Fixed half of the hinge behind an autoclave's lid. Datum: hinge axis at mid-width; x right, y rear, z up, in mm.

- Mounts on an upright steel face at y = -41, with M6 threads at x = ±52, z = -33 and -51. It must be adjustable by 1 mm each way, to set the lid to its lock.
- Holds an 11.9 mm shaft on the axis. The lid arm's bearings begin at x = ±69.5.
- Two balance springs sit on the shaft, on arbors 131 long together. Their 5 mm legs point forward at x = -56 and 7, z = -18, and press with up to 250 N each. They end at y = -47, in notches 12 wide in the steel face.
- At 80° open, a second 11.9 mm bar on the arm reaches y = 38, z = -20. The lid must stop there, even with 60 N on its edge, 476 from the axis.
- Supports a drip tray at z = 39, with an M3 screw at y = -20.
- Fits a panel opening 142 wide that ends at z = -63.
- Condensate drips on it.
- 1,500 a year.

Shaft, springs, lid stop and drip tray all need support here, and one bent piece gives it. I use 3 mm 304, laser-cut and bent: it needs no press tool and stands the condensate.

The web lies on the steel face. Its four holes are 8 mm for M6 screws, which gives the 1 mm of setting each way. Two cheeks, 138 mm apart outside, carry the shaft. They leave 0.5 mm to the arm's bearings and 132 mm between them for the arbors.

The fixed spring legs pass through slots in the web, so they need no anchor of their own. At 250 N a leg bears on the slot's edge with 250 / (5 × 3) = 17 MPa.

Each cheek runs out to the rear in a tail, whose flat top meets the arm's bar at 80°. The push on the lid becomes 60 × 476 / 38 = 750 N, half on each tail. A tail is about 25 mm deep at its root, so 375 × 16 N·mm gives 19 MPa. On top, a 50 mm wide tab carries the tray. Its M3 thread moves with the bracket, while pegs hold the tray to the deck with 0.2 mm of play. The tray's screw hole is 3.4 mm and gives another 0.2 mm, so as drawn the screw allows only 0.4 mm of sideways setting, not 1 mm. Before this is made, the tray needs a 5 mm hole, which gives (5 - 3) / 2 = 1 mm by itself, and a 9 mm washer under the screw's head, which still covers the hole when the screw stands 1 mm off its centre. The screw is tightened only after the hinge is set, with an offset driver, as the open lid's skirt leaves only about 45 mm above the screw.

The part in CadQuery (millimetres):

```python
"""Hinge bracket. The tails of its cheeks stop the open lid; the tab on top carries the drip tray."""

import cadquery as cq

DEPTH = 436
FRONT = -216
REAR = FRONT + DEPTH
DECK_Z = 950
SHEET = 1
DRIP_SCREW_Y = 240
PLATE_TAB_Z = 848
PIN_PLAY = 0.1
OPEN = 80
HINGE_Y = 260
HINGE_Z = 911
ARM_T = 3
CHEEK_X = 69
SHAFT_D = 12
SPRING_WIRE = 5
SPRING_R = 18
SPRING_XS = (-56, 7)
ROD = cq.Vector(0, SPRING_R + (SPRING_WIRE + SHAFT_D) / 2, 34)  # from the hinge, lid shut
ROD_OPEN = (cq.Location((0, 0, 0), (1, 0, 0), -OPEN) * cq.Location(ROD)).toTuple()[0]
HINGE_BOLTS = [(x, z) for x in (-52, 52) for z in (860, 878)]
SETTING_HOLE = 8

web, stop, low = REAR - SHEET - HINGE_Y, ROD_OPEN[2] - SHAFT_D / 2 + PIN_PLAY / 2, PLATE_TAB_Z + 2 - HINGE_Z
root, top = web + 2 * ARM_T, DECK_Z - HINGE_Z

# web with its two side flanges
flanges = (
    cq.Workplane("XY", origin=(0, web, low))
    .box(2 * CHEEK_X, root + 5 - web, 20 - low, centered=(True, False, False))
    .edges("|Z and <Y")
    .fillet(2 * ARM_T)
)
inside = (
    cq.Workplane("XY", origin=(0, web + ARM_T, low))
    .box(2 * (CHEEK_X - ARM_T), root + 5 - web - ARM_T, 20 - low, centered=(True, False, False))
    .edges("|Z and <Y")
    .fillet(ARM_T)
)
flanges = flanges.cut(inside)

# cheeks
corners = [(root, low), (5, low), (47, stop - 12), (47, stop), (22, stop), (15, 16), (root, 20)]
cheek = cq.Workplane("YZ", origin=(CHEEK_X - ARM_T, 0, 0)).polyline(corners).close().extrude(ARM_T)
for (y, z), r in zip(corners, [0, 10, 5, 2, 4, 12, 0]):
    if r:
        corner = cq.selectors.NearestToPointSelector((CHEEK_X - ARM_T / 2, y, z))
        cheek = cheek.edges("|X").edges(corner).fillet(r)

# tab for the drip tray
tab_length = DRIP_SCREW_Y + 8 - HINGE_Y - web
tab = (
    cq.Workplane("XY", origin=(0, web, 15))
    .box(50, tab_length, top - 15, centered=(True, False, False))
    .edges("|X and <Y and >Z")
    .fillet(2 * ARM_T)
)
under = (
    cq.Workplane("XY", origin=(0, web + ARM_T, 15))
    .box(50, tab_length - ARM_T, top - 15 - ARM_T, centered=(True, False, False))
    .edges("|X and <Y and >Z")
    .fillet(ARM_T)
)
tab = tab.cut(under)

bracket = flanges.union(cheek).union(cheek.mirror("YZ")).union(tab)

# shaft, hinge bolts, spring ends and drip tray screw
rear = cq.Workplane("XZ", origin=(0, web, 0))
bracket = (
    bracket.copyWorkplane(cq.Workplane("YZ", origin=(-CHEEK_X, 0, 0)))
    .circle(SHAFT_D / 2)
    .cutBlind(2 * CHEEK_X)
    .copyWorkplane(rear)
    .pushPoints([(x, z - HINGE_Z) for x, z in HINGE_BOLTS])
    .circle(SETTING_HOLE / 2)
    .cutBlind(-ARM_T)
    .copyWorkplane(rear)
    .pushPoints([(x, -SPRING_R) for x in SPRING_XS])
    .slot2D(SPRING_WIRE + 2, SPRING_WIRE + 0.2)
    .cutBlind(-ARM_T)
    .copyWorkplane(cq.Workplane("XY", origin=(0, DRIP_SCREW_Y - HINGE_Y, top)))
    .circle(3 / 2)
    .cutBlind(-ARM_T)
)

result = bracket
```
